This cap insulates the rear end of one stator tooth, carries the coil's two ends and supports a circuit board. Datum: x from the motor's axis along the tooth, y across it, z rearward from the stack's middle. Tooth: 4.1 mm wide, ending at z = 27.0 to 27.25, with its shoe's back at x = 15.25. The rotor bore's radius is 14.5 mm and the housing's 27.5 mm. Teeth stand 30° apart. Coil: 50 turns of 0.67 mm wire between x = 15.38 and 24.18, 1.65 mm deep inside and 3.4 mm outside. Paper, 0.13 mm thick, lies along the tooth's sides up to z = 27.7. The yoke starts at x = 24.5, ends level with the tooth and is fitted from the front. The board, 1 mm thick, lies with its near face at z = 32.2. It is soldered to two pins, 0.8 x 5 mm, at x = 25.1 and y = ±2.4. Potted, 115 °C. Twelve per motor, 600,000 a year.

Soldering heat runs down the pins into the plastic, and the coil then works at 115 °C. Glass-filled PPS stands both, and is moulded.

Under the wire lies a saddle 4.3 mm wide and 1.3 mm thick, with rounded edges. A 3 mm cheek holds the coil back from the bore. Because the yoke comes from the other end, this cap may reach over it: a ledge runs out to x = 26.2, with its top at z = 30.9.

The pins are pressed 2.4 mm deep into 0.78 mm holes in the ledge. They stand 2.6 mm out and pass the board by 0.3 mm for the solder. One turn of wire round each pin fits under the board.

Between the pins a standoff, 2.4 mm wide, rises to z = 32.2. The coil's top comes to 27.25 + 1.3 + 3.4 = 31.95 mm, so the board clears it by 0.25 mm.

CAD program (FreeCAD, mm):

```python
"""Rear bobbin cap."""

import math
import FreeCAD as App
import Part
from FreeCAD import Vector

TEETH = 12
LAMINATION_T, LAYERS = 0.5, 108
STACK = LAMINATION_T * LAYERS
TOOTH_W = 4.1
SHOE_X = 15.25
COIL_L, COIL_BUILD = 8.8, 3.4  # the build holds five layers where they cross
LINER_T, POLE_PLAY, SLOT_PLAY = 0.13, 0.1, 0.05  # the paper, and its play to the tooth and to the slot's middle
COIL_X0 = SHOE_X + LINER_T
COIL_X1 = COIL_X0 + COIL_L
PASSAGE_W = TOOTH_W + 2 * POLE_PLAY
PASSAGE_L = STACK + LAMINATION_T  # a stack's height strays by up to one layer
SADDLE_T, TUBE_R = 1.3, 0.85  # the cap under the wire, and the wire's bend round it
TUBE_W, TUBE_L = PASSAGE_W + 2 * LINER_T, PASSAGE_L + 2 * SADDLE_T
LINER_L = TUBE_L - 2 * TUBE_R
CAP_X0, CAP_W, CAP_CHEEK_H, CAP_DRAFT = 14.55, 7.4, 3, 0.5
LEDGE_X, LEDGE_TOP = 26.2, 30.9
STANDOFF_W, STANDOFF_TOP = 2.4, 32.2
PIN_D = 0.8
PIN_DEPTH = 2.4
PIN_GRIP = 0.02
PIN_AT = [(25.1, -2.4), (25.1, 2.4)]


def slope(degrees):
    return math.tan(math.radians(degrees))


SHOE_BUILD = COIL_X0 * slope(180 / TEETH) - (SLOT_PLAY + LINER_T) / math.cos(math.pi / TEETH) - TUBE_W / 2
COIL_STEPS = [(COIL_X0, SHOE_BUILD), (COIL_X0 + (COIL_BUILD - SHOE_BUILD) / slope(180 / TEETH), COIL_BUILD), (COIL_X1, COIL_BUILD)]


def coil_side(grow=0):
    """The section of one side of a coil, in its half of the slot."""
    points = [Vector(COIL_X1, TUBE_W / 2, 0)]
    points += [Vector(x, TUBE_W / 2 + build, 0) for x, build in COIL_STEPS[::-1]]
    points += [Vector(COIL_X0, TUBE_W / 2, 0)]
    side = Part.Face(Part.makePolygon(points + points[:1]))
    if grow:
        side = side.makeOffset2D(grow, join=2)  # sharp corners
    return side


def liner_room():
    """The room of a pole's two liners, with the wire in them."""
    room = coil_side(LINER_T).translated(Vector(0, 0, -LINER_L / 2)).extrude(Vector(0, 0, LINER_L))
    return Part.makeCompound([room, room.mirror(Vector(0, 0, 0), Vector(0, 1, 0))])


def cap_block(x0, x1, width, foot, top):
    """A block drawn up along z from its foot; its sides lean in by the draft angle."""
    lean = (top - foot) * slope(CAP_DRAFT)
    # a wedge tapers along y, so it is turned up to z
    block = Part.makeWedge(
        x0, foot, -width / 2, -width / 2 + lean, x0 + lean,
        x1, top, width / 2, width / 2 - lean, x1 - lean,
    )
    return block.rotated(Vector(0, 0, 0), Vector(1, 0, 0), 90)


def make_front_cap():
    """A saddle for the wire, and a cheek at the bore; the liners end in its rebates. It ends short of the yoke, which is pressed on over it."""
    foot = PASSAGE_L / 2
    saddle = Part.makeBox(COIL_X1 + LINER_T - SHOE_X, PASSAGE_W, SADDLE_T, Vector(SHOE_X, -PASSAGE_W / 2, foot))
    top_edges = [e for e in saddle.Edges if e.BoundBox.XLength > 1 and e.CenterOfMass.z > foot + SADDLE_T / 2]
    saddle = saddle.makeFillet(TUBE_R - LINER_T, top_edges)
    cheek = cap_block(CAP_X0, COIL_X0, CAP_W, foot, foot + CAP_CHEEK_H)
    return saddle.fuse(cheek).removeSplitter().cut(liner_room())


def rear_cap_body():
    """The front cap's shape, with a ledge for the two pins and a standoff for the connection board."""
    foot = PASSAGE_L / 2
    ledge = cap_block(COIL_X1, LEDGE_X, CAP_W, foot, LEDGE_TOP)
    standoff = cap_block(COIL_X1, LEDGE_X, STANDOFF_W, foot, STANDOFF_TOP)
    body = make_front_cap().multiFuse([ledge, standoff]).removeSplitter()
    return body.cut(liner_room())


cap = rear_cap_body()
for x, y in PIN_AT:
    cap = cap.cut(Part.makeCylinder((PIN_D - PIN_GRIP) / 2, PIN_DEPTH, Vector(x, y, LEDGE_TOP - PIN_DEPTH)))

result = cap.removeSplitter()
Part.show(result)
```
